Design the swinging plate at the end of a labeller's arm. It lies on the arm and sets the peel edge, pot sensor and two foam rollers to the passing pots.

Origin is its 10 mm pivot post, x toward the peel edge:
- An M6 screw in the arm at (22, 0) locks the plate and stops it at ±20°.
- The peel edge stands at (132, 0); its foot takes M4 screws at (87, 16) and (101, 16).
- A 20 mm post stands at (51, 44), on an M5 screw from below and a 3 mm pin at (58.4, 42.9).
- An M8 rod end passes through at (121, 55).
- The sensor slides on a 5 mm pin at (-17.7, -57.8) and an M5 thumb screw at (-7, -52.4). Its 10 mm plug passes at (69.7, -13.3).

Pot walls pass on the -y side, along a line at 27° to x, 64 mm from the pivot. The rollers push with up to 8 N, 249 mm out. Damp air; 40 a year.

Everything stands on one level, so a flat 6 mm plate of 6061 does it, laser-cut with its slot. The load is small: 8 N × 249 mm = 2 N m. The 6 mm give the M4 screws one and a half diameters of thread.

The long edge on the pots' side runs parallel to their path, about 8.5 mm behind it. That is 4.5 mm further back than the peel edge, so a pot touches foam and label, never the plate. The rest of the outline only reaches round the fittings.

An arc slot of 22 mm radius and 6.6 mm width takes the lock screw. Its ends stop the plate at ±20°, so no separate stops are needed.

The post's screw is countersunk from below, because the plate swings that spot over the arm's end. The sensor plug gets a 12 mm hole.

The pivot and both pin holes are reamed, since they set positions; the pivot has a 0.5 mm lead-in. That chamfer is on the underside, because the plate drops over its post from above; on the top face it would leave the post a sharp edge to enter by. The other holes are drilled or tapped.

The model, in build123d:

```python
"""Tip plate."""

from math import atan2, cos, degrees, radians, sin
from build123d import *

CLEAR = {3: 3.4, 4: 4.5, 5: 5.5, 6: 6.6, 8: 9.0, 12: 13.5}
SINK = 2.24  # ISO 10642 head over thread
LEAD_IN = 0.5  # chamfer of the pivot hole


def polar(r, angle, about=(0, 0)):
    """The place at a radius and an angle from another."""
    return about[0] + r * cos(radians(angle)), about[1] + r * sin(radians(angle))


LEAD_HOLE = 12
PIN_D = 10
TIP_LIMIT = 20
TIP_T = 6
TIP_LOCK_R = 22
POT_ANGLE = 27  # the pots pass both foam rollers at this angle to the peel plate, whose edge stands 4 behind the unsqueezed foam
TIP_OUTLINE = [(-31, -53, 6), (-21, -73, 6), (114, -4, 4), (114, 32, 6), (133, 44, 6), (131, 66, 8), (40, 58, 10), (42, 20, 8), (-11, 12, 8)]
PEEL_SCREWS = [(87, 16), (101, 16)]
SENSOR_AT = (40, -43.5)
SENSOR_CLAMP_X = -30
SENSOR_PIN_X = -42
SENSOR_PIN = (5, 10)
SENSOR_LEAD_X = 56
ROD_D = 8
ROD_POST = (51, 44)
ROD_POST_PIN = (3, 12)
ROD_POST_PIN_R = 7.5
WIPE_AT = (149, 29)
PRESS_FOOT = (121, 55)
WIPE_ANGLE = degrees(atan2(WIPE_AT[1] - ROD_POST[1], WIPE_AT[0] - ROD_POST[0]))
ROD_POST_PIN_AT = polar(ROD_POST_PIN_R, WIPE_ANGLE, ROD_POST)
DOWN = Rot(180, 0, 0)


def plan(frame, x=0.0, y=0.0, z=0.0):
    """The x and y of a place in a frame."""
    return tuple((frame * Pos(x, y, z)).position)[:2]


POT_WAY = Rot(0, 0, POT_ANGLE)
SENSOR_CLAMP, SENSOR_PIN_AT, SENSOR_LEAD = (plan(POT_WAY, x, SENSOR_AT[1]) for x in (SENSOR_CLAMP_X, SENSOR_PIN_X, SENSOR_LEAD_X))
CUT = Mode.SUBTRACT


def outline(points, plane=Plane.XY):
    """A closed sketch through (x, y) or (x, y, corner radius)."""
    with BuildSketch(plane) as sketch:
        Polygon(*[p[:2] for p in points], align=None)
        for x, y, r in (p for p in points if len(p) == 3):
            fillet(sketch.vertices().sort_by_distance((x, y, 0))[0], r)
    return sketch.sketch


def arc_slot(radius, middle, limit, width, pin):
    """A curved slot whose ends stop a pin at +-limit degrees."""
    half = limit - degrees((width - pin) / 2 / radius)
    with BuildSketch() as sketch:
        SlotArc(Edge.make_circle(radius, start_angle=middle - half, end_angle=middle + half), width)
    return sketch.sketch


TIP_THREADS = {4: PEEL_SCREWS, 5: [SENSOR_CLAMP]}
TIP_HOLES = {CLEAR[ROD_D]: [PRESS_FOOT], LEAD_HOLE: [SENSOR_LEAD]}
TIP_REAMED = {SENSOR_PIN[0]: [SENSOR_PIN_AT], ROD_POST_PIN[0]: [ROD_POST_PIN_AT]}

with BuildPart() as plate:
    with BuildSketch():
        add(outline(TIP_OUTLINE))
        add(arc_slot(TIP_LOCK_R, 0, TIP_LIMIT, CLEAR[6], 6), mode=CUT)
    extrude(amount=TIP_T)
    with Locations(DOWN):  # the post enters at the underside
        CounterSinkHole(PIN_D / 2, PIN_D / 2 + LEAD_IN, counter_sink_angle=90)
    for d, places in (*TIP_THREADS.items(), *TIP_HOLES.items(), *TIP_REAMED.items()):
        with Locations(places):
            Hole(d / 2)
    with Locations(Pos(ROD_POST) * DOWN):
        CounterSinkHole(CLEAR[5] / 2, SINK * 5 / 2, counter_sink_angle=90)

result = plate.part
```
